Formed parts can stick in the upper tool of a power press. As the slide nears its top, this part is stopped from above at both ends, and pushes the workpiece out through a pin at its middle.

Requirements, measured from the load axis:
- It rides in a slot through the slide, 20.5 mm wide and 80 mm high, with 2 mm corners. The slide's faces are 128 mm in front of and behind the axis.
- It must move up and down in the slot by at least 30 mm, and fall back by its own weight.
- Two M16 stop screws meet it from above, 182 mm in front and 182 mm behind.
- The pin, 20 mm across, bears on its underside at the axis.
- Load: 20 kN at the pin, at up to 37 strokes a minute.
- It must not work its way out of the slot.
- Quantity: 40 a year.

This is a beam on two supports 364 mm apart, loaded at the middle. The slot allows a width of 20 mm. A height of 45 mm leaves 35 mm of travel, more than the 30 asked.

Each screw takes 10 kN, so the bending stress is 10 kN x 182 mm over 6,750 mm³, or 270 MPa. Mild steel would yield at about 235 MPa. I use flat bar of 42CrMo4 that comes quenched and tempered, so it needs only sawing, drilling, rounding of its edges and blackening.

The length is 410 mm, which puts the ends 15 mm beyond the outer edges of the screws' 8 mm radius. The long edges are rounded by 2 mm to suit the slot's corners.

Two 8 mm cross holes, 133 mm from the middle, take pins that stand 1 mm clear of the slide's faces and keep the bar in. They sit at mid-height, where bending stress is least.

CAD program (build123d, mm):

```python
"""Knockout bar."""

from build123d import *

SIDES = (-1, 1)
GIB_Y = 128
KNOCK_BAR = (20, 410, 45)
KNOCK_PIN_Y = GIB_Y + 5
KNOCK_EDGE = 2
CUT = Mode.SUBTRACT
UP = (0, 0, 1)
RIGHT = (1, 0, 0)


def at(x, y, z, way=UP):
    """A place whose z axis points that way; across the press, its x is the product's y, or minus y if it points left, and its y is up."""
    return Plane((x, y, z), x_dir=(0, way[0], 0) if way[0] else (-way[1] or 1, 0, 0), z_dir=way).location


def block(xs, ys, zs, mode=Mode.ADD):
    with Locations(tuple(sum(span) / 2 for span in (xs, ys, zs))):
        Box(*(abs(b - a) for a, b in (xs, ys, zs)), mode=mode)


def drill(places, d, depth):
    with Locations(*places):
        Cylinder(d / 2, depth, align=(Align.CENTER, Align.CENTER, Align.MAX), mode=CUT)


thick, long, high = KNOCK_BAR
with BuildPart() as bar:
    block((-thick / 2, thick / 2), (-long / 2, long / 2), (0, high))
    fillet(bar.edges().filter_by(Axis.Y), KNOCK_EDGE)
    drill([at(thick / 2, s * KNOCK_PIN_Y, high / 2, RIGHT) for s in SIDES], 8, thick)

result = bar.part
```
